This cap closes the rear of an oil cylinder and carries the stub that houses the clamp's switches. Datum: the cylinder's end face, 200 mm across, with a 140 mm bore.

- Cylinder: twelve M5 threads on a 190 mm circle, 4 mm dowel on 180.
- Piston: its 139.8 mm head comes to rest against the cap 7 mm inside the bore. Its 49.8 mm rod passes through and slides 12 mm.
- Stub: spigot 63.84 mm, 7.5 mm long; flange 88 mm, seated 17 mm behind the datum; four M4 on 76 mm.
- Oil: one G1/4 fitting, 19 mm across, from behind. Air must be able to bleed out through it.

Oil at 2.5 MPa pushes the cap off with 33.6 kN at each of 700,000 tool changes. Nothing may stick out past the 200 mm diameter. It stands in coolant mist, and we need 300 a year.

Closing the cylinder, the cap must also line up rod and bore. It is 6061, turned with pilot and rod bore in one chucking, then anodised.

The pilot is 139.84 mm and reaches 7 mm into the cylinder, where its end face stops the piston. A 1 mm recess in that face, 126 mm wide, lets oil spread behind the piston from the first moment. One O-ring seals the pilot and another the rod.

The rim is 12 mm thick. Twelve M5 screws take 33.6 / 12 = 2.8 kN each. On a 190 mm circle a round counterbore would leave a sliver at the rim, so the heads sit in 9.5 mm notches open to the outside, with 6.5 mm of metal beneath.

A pad, 150 mm across, adds 5 mm where the stub's pocket and the oil port need depth. The port lies high on the pad, so that trapped air leaves through it.

CAD program (FreeCAD, mm):

```python
"""Cylinder cap. z = 0 is the cylinder's end face and z points to the rear; 270 degrees is the top, 90 the underside."""

import math
import FreeCAD as App
import Part
from FreeCAD import Vector


class Thread:
    def __init__(self, d, pitch, core, clear):
        self.d, self.pitch, self.core, self.clear = d, pitch, core, clear


M4 = Thread(4, 0.7, 3.3, 4.5)
M5 = Thread(5, 0.8, 4.2, 5.5)
G14 = Thread(13.16, 1.337, 11.8, 14)
carbide_point, hss_point = 140, 118  # the mill's drills, and those of the jigs
run_out = 2  # pitches drilled below a blind thread
cover_play = 0.16
gland_w = 4
gland_depth = 2.5
dowel_slip_d = 4.3
FRONT, REAR = -1, 1


class Holes:
    """Like holes. Each place lies at a mouth, with its z out of the metal; with a thread, depth is the thread's."""

    def __init__(self, places, d, depth, thread=None, through=False, point=carbide_point):
        self.places, self.d, self.depth = places, d, depth
        self.thread, self.through, self.point = thread, through, point

    @property
    def drilled(self):
        return self.depth + (run_out * self.thread.pitch if self.thread else 0)

    @property
    def tip(self):
        return 0 if self.through else self.d / 2 * math.tan(math.radians(90 - self.point / 2))


def tapped(places, thread, depth):
    return Holes(places, thread.core, depth, thread)


def clearance(places, thread, depth):
    return Holes(places, thread.clear, depth, through=True)


def spaced(count, first=0):
    return [first + k * 360 / count for k in range(count)]


def polar(d, angle, z=0):
    return Vector(d / 2 * math.cos(math.radians(angle)), d / 2 * math.sin(math.radians(angle)), z)


def circle(d, angles, z, side):
    """Places on a pitch circle, in a face that looks to the FRONT or the REAR."""
    turn = App.Rotation(Vector(1, 0, 0), 0 if side == REAR else 180)
    return [App.Placement(polar(d, a, z), turn) for a in angles]


def steps(*lands):
    """A stepped outline from lands (diameter, from z, to z, chamfer in front, chamfer behind), front to rear."""
    return [point for d, z0, z1, c0, c1 in lands for point in ((d, z0, c0), (d, z1, c1))]


def chamfered(outside, inside):
    """The corners (diameter, z) of a turned piece's half section, with its chamfers cut."""
    ring, corners = outside + inside[::-1], []
    for before, (d, z, c), after in zip([ring[-1], *ring], ring, [*ring[1:], ring[0]]):
        for other in (before, after) if c else ():
            part = c / math.hypot((other[0] - d) / 2, other[1] - z)
            corners.append((d + (other[0] - d) * part, z + (other[1] - z) * part))
        if not c:
            corners.append((d, z))
    return corners


def turned(corners):
    """The solid turned about z from a half section's corners (diameter, z)."""
    points = [Vector(d / 2, 0, z) for d, z in corners]
    section = Part.Face(Part.makePolygon(points + points[:1]))
    solid = section.revolve(Vector(0, 0, 0), Vector(0, 0, 1), 360)
    if solid.Volume < 0:
        solid.reverse()
    return solid


def o_ring_groove(d, z, inside=False):
    floor = d + (2 if inside else -2) * gland_depth
    return turned([(d, z), (floor, z), (floor, z + gland_w), (d, z + gland_w)])


def drill(shape, *patterns):
    for holes in patterns:
        corners = [(0, 0)]
        if holes.thread:
            corners += [(holes.thread.d, 0), (holes.thread.d, -holes.depth), (holes.d, -holes.depth)]
        else:
            corners += [(holes.d, 0)]
        corners += [(holes.d, -holes.drilled), (0, -holes.drilled - holes.tip)]
        tool = turned(corners)
        shape = shape.cut([tool.transformed(place.toMatrix()) for place in holes.places])
    return shape


housing_l = 166
cover_angles = spaced(12, 15)
plate_t, barrel_t = 15, 30
cylinder_d, cylinder_l = 200, 43
cap_t, cap_pcd, cap_notch_w, cap_notch_depth = 12, 190, 9.5, 5.5
stub_d = 64
tail_seal_w = 7
y_barrel = housing_l + plate_t
y_cap = y_barrel + barrel_t + cylinder_l
y_end_wall = 198
y_tail = y_end_wall + tail_seal_w
drawbar_stroke = 11
piston_gap = 1
piston_stroke = drawbar_stroke + piston_gap
y_piston = y_tail + piston_gap + piston_stroke
clock_angle = 270
cylinder_bore = 140
rod_d = 50
skirt_l = 20
stop_t = 1
piston_t = 8
z_piston_back = skirt_l + stop_t + piston_t
oil_way_d = 6
cap_dowel_pcd = 180
cap_pad_d, cap_pad_t, oil_room_d, oil_room_depth, stub_pilot_l = 150, 5, 126, 1, 7.5
stub_pcd, stub_angles, release_pcd, release_angle = 76, spaced(4, 22.5), 116, 247.5  # the port lies high, so that air bleeds out
z_piston_stop, z_pad = y_piston + z_piston_back - y_cap, cap_t + cap_pad_t
z_oil_room, z_stub_seat = z_piston_stop + oil_room_depth, z_pad - stub_pilot_l - 0.5
cap_outside = steps((cylinder_bore - cover_play, z_piston_stop, 0, 0.5, 0), (cylinder_d, 0, cap_t, 0.5, 0.7), (cap_pad_d, cap_t, z_pad, 0, 1))
cap_inside = steps((oil_room_d, z_piston_stop, z_oil_room, 0.3, 0), (rod_d, z_oil_room, z_stub_seat, 0.6, 0.5), (stub_d, z_stub_seat, z_pad, 0, 0.8))
cap_gland = o_ring_groove(cylinder_bore, (z_piston_stop - gland_w) / 2)
cap_rod_gland = o_ring_groove(rod_d, z_oil_room + 2.5, inside=True)
cap_holes = clearance(circle(cap_pcd, cover_angles, cap_t - cap_notch_depth, REAR), M5, cap_t - cap_notch_depth)
cap_stub_taps = tapped(circle(stub_pcd, stub_angles, z_pad, REAR), M4, 10.5)
release_port = tapped(circle(release_pcd, [release_angle], z_pad, REAR), G14, 14)
release_way = Holes(release_port.places, oil_way_d, z_pad - z_oil_room, through=True)
cap_dowel = Holes(circle(cap_dowel_pcd, [clock_angle], 0, FRONT), dowel_slip_d, 7, point=hss_point)

cap = turned(chamfered(cap_outside, cap_inside))
cap = cap.cut(cap_gland).cut(cap_rod_gland)

# notches, round at the screw and open at the rim
r, x0, x1 = cap_notch_w / 2, cap_pcd / 2, cap_pcd / 2 + cap_notch_w
notch_end = Part.Arc(Vector(x0, r, cap_t), Vector(x0 - r, 0, cap_t), Vector(x0, -r, cap_t)).toShape()
notch_sides = Part.makePolygon([Vector(x0, -r, cap_t), Vector(x1, -r, cap_t), Vector(x1, r, cap_t), Vector(x0, r, cap_t)])
notch = Part.Face(Part.Wire([notch_end, *notch_sides.Edges])).extrude(Vector(0, 0, -cap_notch_depth))
cap = cap.cut([notch.rotated(Vector(0, 0, 0), Vector(0, 0, 1), a) for a in cover_angles])

cap = drill(cap, cap_holes, cap_stub_taps, release_port, release_way, cap_dowel)

result = cap.removeSplitter()
Part.show(result)
```
